Two planetary stages drive this internal gear, which turns the hub of an excavator's track drive and encloses the gears. Positions are outboard from the hub's joint face; all gears are module 4, 20°.

- Hub: spigot 327.9 mm, 5 mm high; twenty M16 threads and four 16 mm pin holes on a 362 mm circle.
- Cover: joint at 174 mm, with the same spigot and bolt circle.
- Output planets: four, 30 teeth, shift +0.05, 96 mm from the axis, from 9 to 89 mm.
- Input planets: three, 34 teeth, shift -0.4, 90 mm from the axis, from 131 to 165 mm.
- Outside: a sprocket with a 400 mm bore must pass over it.
- Torque to the hub: 34 kN m, both ways.
- Gear oil inside, mud and water outside; both joints must be tight.
- It must come off for repairs.
- Yearly need: 3,000.

Both stages can share one set of teeth. The input planets call for 34 + 2 × 90 / 4 = 79 teeth, and with a shift of -0.4 the same 79 also fit the output planets at 96 mm. One broach therefore cuts both stages in a single pass, right through the turned ring.

The gear is also the drum's wall, 390 mm outside, which saves a separate casing and clears the sprocket by 5 mm a side. The twenty bolts run through the wall, and their holes leave nearly 11 mm behind the tooth roots.

If the output planets gave all the torque, each would push with 34 kN m / 0.155 m / 4 = 55 kN. So the steel is 42CrMo4, nitrided, with root radii of 1.2 mm. Nitriding needs no quench, which would distort a ring this long.

Four 16 mm pin holes carry the torque to the hub. Each end has a recess for the spigot and an O-ring groove outside it. Two M12 threads serve to draw the ring off its pins.

The part in build123d (millimetres):

```python
"""Ring gear. The hub's joint face lies at z = -280, and outboard is toward -z."""

from collections import namedtuple
from math import acos, cos, degrees, pi, radians, sin, tan
from build123d import *

UP, DOWN = (0, 0, 1), (0, 0, -1)
GROOVE_W = 4
GROOVE_D = 2.35
Thread = namedtuple("Thread", "d pitch")
M12 = Thread(12, 1.75)
HUB_END = -280
RING_END = -454
DRUM_R, PILOT_R, PILOT_H, DRUM_SEAL_R, DRUM_CIRCLE_R, DRUM_BOLTS = 195, 164, 5, 168.5, 181, 20
DRUM_PINS, DRUM_PIN_D, DRUM_PIN_L = 4, 16, 40  # spring pins that carry the torque from ring gear to hub
Gear = namedtuple("Gear", "module teeth shift backlash", defaults=(0, 0.1))
RING = Gear(4, 79, -0.4)
RING_ROOT = 0.3 * RING.module  # the radius at the root of the ring gear's teeth


def polar(r, angle, z=0):
    return (r * cos(radians(angle)), r * sin(radians(angle)), z)


def circle_of(r, count, z=0, start=0):
    return [polar(r, start + 360 * k / count, z) for k in range(count)]


def section(*corners):
    """Half section to revolve about z. A corner is (r, z), (r, z, chamfer) or (r, z, -radius)."""
    with BuildSketch(Plane.XZ) as half:
        Polygon(*[corner[:2] for corner in corners], align=None)
        for r, z, *size in corners:
            if size:
                (chamfer if size[0] > 0 else fillet)(half.vertices().sort_by_distance((r, z, 0))[0], abs(size[0]))
    return half.sketch


def band(r0, r1, z0, z1):
    return section((r0, z0), (r1, z0), (r1, z1), (r0, z1))


Holes = namedtuple("Holes", "places along d depth thread thread_depth seat fit pointed sink", defaults=(None, 0, None, False, False, 0))  # seat: (d, depth)


def tapped(places, along, thread, depth, seat=None):
    return Holes(places, along, round((thread.d - thread.pitch) * 20) / 20, depth + 2.5 * thread.pitch, thread, depth, seat)


def mouth(h):
    return h.seat[0] if h.seat else h.thread.d if h.thread else h.d


def drill(table):
    steps = [(h, step) for h in table for step in ((h.d, h.depth), h.thread and (h.thread.d, h.thread_depth), h.seat) if step]
    points = [Solid.make_cone(h.d / 2, 0, 0.3 * h.d, Plane(place, z_dir=h.along).offset(h.depth)) for h in table if h.pointed for place in h.places]
    sinks = [Solid.make_cone(h.sink / 2, mouth(h) / 2, (h.sink - mouth(h)) / 2, Plane(place, z_dir=h.along)) for h in table if h.sink for place in h.places]
    add([Solid.make_cylinder(d / 2, depth, Plane(place, z_dir=h.along)) for h, (d, depth) in steps for place in h.places] + points + sinks, mode=Mode.SUBTRACT)


def tip_r(gear):
    return gear.module * (gear.teeth / 2 + gear.shift + 1)


def root_r(gear):
    return gear.module * (gear.teeth / 2 + gear.shift - 1.25)


def flank(gear, inner, outer, shares=(0, 0.2, 0.45, 0.7, 1)):
    """Radius and half angle of a tooth, at places up its involute."""
    pitch, pressure = gear.module * gear.teeth / 2, radians(20)
    base = pitch * cos(pressure)
    half = (gear.module * (pi / 2 + 2 * gear.shift * tan(pressure)) - gear.backlash) / (2 * pitch) + tan(pressure) - pressure
    radii = [inner + (outer - inner) * share for share in shares]
    return [(r, degrees(half - tan(a := acos(min(1, base / r))) + a)) for r in radii]


def curved_teeth(gear, side, corner=0):
    """Outline of a wheel with this flank, this radius at its tips, and a tooth on +x."""
    (root, foot), (tip, land), step = side[0], side[-1], 360 / gear.teeth
    with BuildSketch() as wheel:
        with BuildLine(mode=Mode.PRIVATE) as tooth:
            for way in (-1, 1):
                Spline(*[polar(r, way * a) for r, a in side])
            ThreePointArc(*[polar(tip, way * land) for way in (-1, 0, 1)])
            if corner:
                fillet(tooth.vertices().group_by(Axis.X)[-1], corner)
            Line(polar(root, foot), polar(root, step - foot))
        make_face([edge.rotate(Axis.Z, k * step) for k in range(gear.teeth) for edge in tooth.edges()])
    return wheel.sketch


def spline_bore_r(gear):
    return root_r(gear) + 0.45 * gear.module


RING_FLANK = flank(RING._replace(backlash=-0.15), spline_bore_r(RING), tip_r(RING) + 0.25 * RING.module, [k / 8 for k in range(9)])
DRUM_PIN_HOLES = Holes(circle_of(DRUM_CIRCLE_R, DRUM_PINS, HUB_END, 180 / DRUM_BOLTS), UP, DRUM_PIN_D, DRUM_PIN_L / 2 + 1)
RING_HOLES = [Holes(circle_of(DRUM_CIRCLE_R, DRUM_BOLTS, HUB_END), DOWN, 17.5, HUB_END - RING_END), DRUM_PIN_HOLES._replace(along=DOWN),
              tapped(circle_of(DRUM_CIRCLE_R, 2, RING_END, 180 / DRUM_BOLTS), UP, M12, 24)]  # bolts, pins, and two threads to lift and draw it by
RING_SECTION = [(spline_bore_r(RING) - 0.2, HUB_END - PILOT_H - 1), (PILOT_R, HUB_END - PILOT_H - 1), (PILOT_R, HUB_END), (DRUM_R, HUB_END, 1),
                (DRUM_R, RING_END, 1), (PILOT_R, RING_END), (PILOT_R, RING_END + PILOT_H + 1), (spline_bore_r(RING) - 0.2, RING_END + PILOT_H + 1)]
RING_GROOVES = [(DRUM_SEAL_R - GROOVE_W / 2, DRUM_SEAL_R + GROOVE_W / 2, z, z + GROOVE_D) for z in (HUB_END - GROOVE_D, RING_END)]

with BuildPart() as ring:
    revolve(section(*RING_SECTION))
    for groove in RING_GROOVES:
        revolve(band(*groove), mode=Mode.SUBTRACT)
    with BuildSketch():
        add(curved_teeth(RING, RING_FLANK, RING_ROOT))
    extrude(amount=RING_END, mode=Mode.SUBTRACT)
    drill(RING_HOLES)

result = ring.part
```
